- Carries the hinge of a light feeler arm and the sensor that watches it, on top of a steel frame.
- Datum: the pivot axis at the face toward the arm; x along the arm, y up, mm.
- Frame's top at y −30, 8 thick. M6 × 16 screws from below at x −4 and 20, and 6 mm dowels standing up 4 at x −26 and 8, all 9 behind the datum face.
- Pivot: shoulder screw, 10 mm shoulder 20 long, then M8 × 13. The arm's bush is 16 long and needs 0.15 of play at each end; its 22 mm flange runs against the datum face.
- Sensor: M8 × 1, 25 long, parallel to the pivot at x −27, y −14, fixed by a lock nut behind.
- The arm swings 31 degrees; loads are a few tens of newtons.
- Indoors, damp. 80 a year.

What matters here is that pivot, sensor and running face stay true to each other. I mill the block from 6061 flat bar and cut all three in the same set-up, then anodise it.

It is 18 mm thick. The shoulder sinks 3.7 mm into a 10.05 mm seat: 20 mm less the 16 mm bush and 0.3 mm of play. The seat, not the thread, then holds the pivot square. The remaining 14.3 mm takes the 13 mm of M8 thread.

The outline is a 22 mm radius round the pivot, running down to a foot 66 mm long and 20 mm high. That is enough for both screws, both dowels and the sensor's thread. The M6 threads are 10 mm deep; the screws use 8 mm of them.

The dowels fit drilled 6.2 mm holes. They place the block closely enough, because the sensor sits in the block with the pivot and does not depend on the frame.

The part in OpenSCAD (millimetres):

```openscad
// Pivot block.

$fn = 96;

PITCH = 1;  // M6
SLIP = 0.05;
// drilled holes by which the block drops on two dowels
SEAT_HOLE = 6.2;
SEAT_DEPTH = 5;
TAP_ROOM = 3;  // pitches by which a blind hole is deeper than its thread
PIVOT_H = 30;
BLOCK_T = 18;
BLOCK_R = 22;
BLOCK_BACK = 36;
BLOCK_FRONT = 30;
BLOCK_FOOT = 20;
BLOCK_SCREWS = [-4, 20];
BLOCK_THREAD = 10;
BLOCK_DOWELS = [-26, 8];
PIVOT_D = 10;
PIVOT_L = 20;
END_PLAY = 0.15;
PIVOT_BUSH_L = 16;
PIVOT_SINK = PIVOT_L - PIVOT_BUSH_L - 2 * END_PLAY;
SENSOR_AT = [-27, -14];
CORNER_R = 5;
eps = 0.01;

// Angle from the x axis to the point where the flank touches the round head.
function tangent_angle(x, y) = atan2(y, x) + acos(BLOCK_R / norm([x, y]));

// Height of the centre of a shoulder's rounding, x being its distance from the pivot.
function shoulder_y(x) =
    let (y = BLOCK_FOOT - PIVOT_H)
    y - CORNER_R * tan(tangent_angle(x, y) / 2);

// A blind hole into the foot, square to its face.
module foot_hole(d, depth, x)
    translate([x, -PIVOT_H - eps, -BLOCK_T / 2])
        rotate([-90, 0, 0])
            cylinder(d = d, h = depth + eps);

// A blind thread, and the core hole that runs on under it.
module tapped(d, depth, x) {
    foot_hole(d, depth, x);
    foot_hole(d - PITCH, depth + TAP_ROOM * PITCH, x);
}

module block_outline()
    hull() {
        circle(BLOCK_R);
        translate([-BLOCK_BACK, -PIVOT_H])
            square([BLOCK_BACK + BLOCK_FRONT, BLOCK_FOOT / 2]);
        translate([BLOCK_FRONT - CORNER_R, shoulder_y(BLOCK_FRONT)])
            circle(CORNER_R);
        translate([CORNER_R - BLOCK_BACK, shoulder_y(BLOCK_BACK)])
            circle(CORNER_R);
    }

difference() {
    translate([0, 0, -BLOCK_T])
        linear_extrude(BLOCK_T)
            block_outline();

    // pivot hole and its sink
    translate([0, 0, -BLOCK_T - eps])
        cylinder(d = 8, h = BLOCK_T + 2 * eps);
    translate([0, 0, -PIVOT_SINK])
        cylinder(d = PIVOT_D + SLIP, h = PIVOT_SINK + eps);

    // M8 x 1 for the sensor
    translate([SENSOR_AT.x, SENSOR_AT.y, -BLOCK_T - eps])
        cylinder(d = 8, h = BLOCK_T + 2 * eps);

    for (x = BLOCK_SCREWS)
        tapped(6, BLOCK_THREAD, x);
    for (x = BLOCK_DOWELS)
        foot_hole(SEAT_HOLE, SEAT_DEPTH, x);
}
```
